Please draw the lid for the open tub at the back of the robot's turret. It keeps dust and dropped letters out from above and carries nothing. Take the turret's turning axis as the datum, x forward and y across. The rim is milled flat. Its rear is round, radius 186 mm about the axis, and its sides are at y = ±112. Ahead of the lid the casting rises from x = −73. The rim has four M5 threads at x = −146 and −82, y = ±103. The front edge has no rim under it between the two front threads. The lid must not stick out past the casting, and it must come off with hand tools. Indoors, 300 a year.

A flat sheet is enough, since the rim is flat and nothing rests on the lid. It is laser cut from 2 mm DC01 and powder coated, with no bends and no tool to make.

The outline follows the casting, 1.5 mm inside its edge at the back and sides: an arc of 184.5 mm radius, straight sides at ±110.5 mm, and a front edge at x = −74 that leaves 1 mm to the rising wall. The holes let the lid shift 0.25 mm, and the unmachined casting can be about 1 mm small on a side, so a lid of the casting's own size could stick out by some 1.25 mm. The rim is 8 mm wide, so the tub stays covered. The front edge is free over 206 mm between screws. At 2 mm thick it sags there by less than 0.05 mm under its own weight, so it needs no folded lip.

Four 5.5 mm holes match the M5 threads. The rear pair keeps about 3 mm of sheet to the arc.

The model, in build123d:

```python
"""Tub lid."""

from math import cos, radians, sin
from typing import NamedTuple
from build123d import *

def polar(r, angle):
    return r * cos(radians(angle)), r * sin(radians(angle))


def about(centre, spots):
    return [(centre[0] + u, centre[1] + v) for u, v in spots]


class Slot(NamedTuple):
    """A keyway, a dowel's slot or a zero mark: round-ended, along the x of its face and about its origin."""

    face: Plane
    length: float
    width: float
    depth: float


class Flat(NamedTuple):
    """A milled face, w by h with corners r, about its plane's origin; all within stock above it is cut away. island: a diameter that is left."""

    face: Plane
    w: float
    h: float
    r: float = 0
    stock: float = 7
    island: float = 0


class Scallops(NamedTuple):
    """Screw seats d wide that open to a rim; each spot has the angle in which it opens."""

    face: Plane
    spots: list
    angles: list
    d: float
    depth: float


PITCH = {3: 0.5, 4: 0.7, 5: 0.8, 6: 1, 8: 1.25, 10: 1.5, 12: 1.75, 16: 2}
TAP_DRILL = {3: 2.5, 4: 3.3, 5: 4.2, 6: 5, 8: 6.8, 10: 8.5, 12: 10.2, 16: 14}
CLEAR = {3: 3.4, 4: 4.5, 5: 5.5, 6: 6.6, 8: 9, 10: 11, 16: 18}
TUB_R = 186
TUB_HALF = 112
TUB_FRONT = -73
LID_T = 2
LID_INSET = 1.5  # inside the casting's arc and sides: 0.25 of play in the holes, and about 1 that the casting can be small
TUB_SCREWS = [(x, y) for x in (-146, -82) for y in (-103, 103)]


def polygon(points, radius=0):
    with BuildSketch() as outline:
        with BuildLine():
            Polyline(*points, close=True)
        make_face()
        if radius:
            fillet(outline.vertices(), radius)
    face = outline.sketch.face()
    return face if face.normal_at().Z > 0 else -face


def oblong(u0, u1, v0, v1, radius=0):
    return polygon([(u0, v0), (u1, v0), (u1, v1), (u0, v1)], radius)


def disc(r, at=(0, 0)):
    with BuildSketch() as outline:
        with Locations(at):
            Circle(r)
    return outline.sketch.face()


def stadium(length, r, at=(0, 0), angle=0):
    with BuildSketch() as outline:
        with Locations(at):
            SlotCenterToCenter(length, 2 * r, rotation=angle)
    return outline.sketch.face()


def prism(outline, face, height, taper=0):
    """The outline, laid on a face and raised from it; its sides lean in by the taper."""
    with BuildPart() as solid:
        extrude(outline, height, dir=(0, 0, 1))
        if taper:
            draft(solid.faces().filter_by(lambda f: abs(f.normal_at().Z) < 0.5), Plane.XY, taper)
    return solid.part.moved(face.location)


def spun(points):
    with BuildPart() as solid:
        revolve(Plane.XZ * polygon(points), Axis.Z)
    return solid.part


def pitch_of(holes):
    return holes.fine or PITCH[holes.d]


def tap_drill(holes):
    return holes.d - holes.fine if holes.fine else TAP_DRILL[holes.d]


def drilled_depth(holes):
    return holes.depth + (3 * pitch_of(holes) if holes.kind == "tap" and not holes.through else 0)


def hole_shape(holes):
    r, lead = holes.d / 2, holes.lead
    wall = ([(r + lead, 0), (r, -lead)] if lead else [(r, 0)]) + [(r, -holes.depth)]
    if drilled_depth(holes) > holes.depth:
        wall += [(tap_drill(holes) / 2, -holes.depth), (tap_drill(holes) / 2, -drilled_depth(holes))]
    return spun([(0, 0), *wall, (0, wall[-1][1])])


def places(face, spots, lift=0):
    return [face.location * Pos(u, v, lift) for u, v in spots]


def machine(*features):
    """Cuts flats, slots and holes from the piece that is being built."""
    flats, holes = [], []
    for f in features:
        if isinstance(f, Flat):
            outline = disc(f.r) if f.w == f.h == 2 * f.r else oblong(-f.w / 2, f.w / 2, -f.h / 2, f.h / 2, f.r)
            flats.append(prism(outline - disc(f.island / 2) if f.island else outline, f.face, f.stock))
        elif isinstance(f, Scallops):
            flats += [prism(stadium(2 * f.d, f.d / 2, about(spot, [polar(f.d, a)])[0], a), f.face.offset(-f.depth), f.depth) for spot, a in zip(f.spots, f.angles)]
        elif isinstance(f, Slot):
            holes.append(prism(stadium(f.length - f.width, f.width / 2), f.face.offset(-f.depth), f.depth + 1))
        else:
            shape = hole_shape(f)
            holes += [shape.moved(place) for place in places(f.face, f.spots)]
    for cutters in (flats, holes):
        if cutters:
            add(cutters, mode=Mode.SUBTRACT)


def finished(blank, cuts):
    """A casting or blank with the cuts of all its set-ups."""
    with BuildPart() as piece:
        add(blank)
        machine(*[feature for setup in cuts.values() for feature in setup])
    return piece.part


outline = disc(TUB_R - LID_INSET) & oblong(-200, TUB_FRONT - 1, LID_INSET - TUB_HALF, TUB_HALF - LID_INSET, 4)
thickness = LID_T
holes = [(TUB_SCREWS, CLEAR[5])]
cuts = None

with BuildPart() as piece:
    with BuildSketch():
        add(outline)
        for spots, d in holes:
            with Locations(*spots):
                Circle(d / 2, mode=Mode.SUBTRACT)
    extrude(amount=thickness)

result = finished(piece.part, cuts) if cuts else piece.part
```
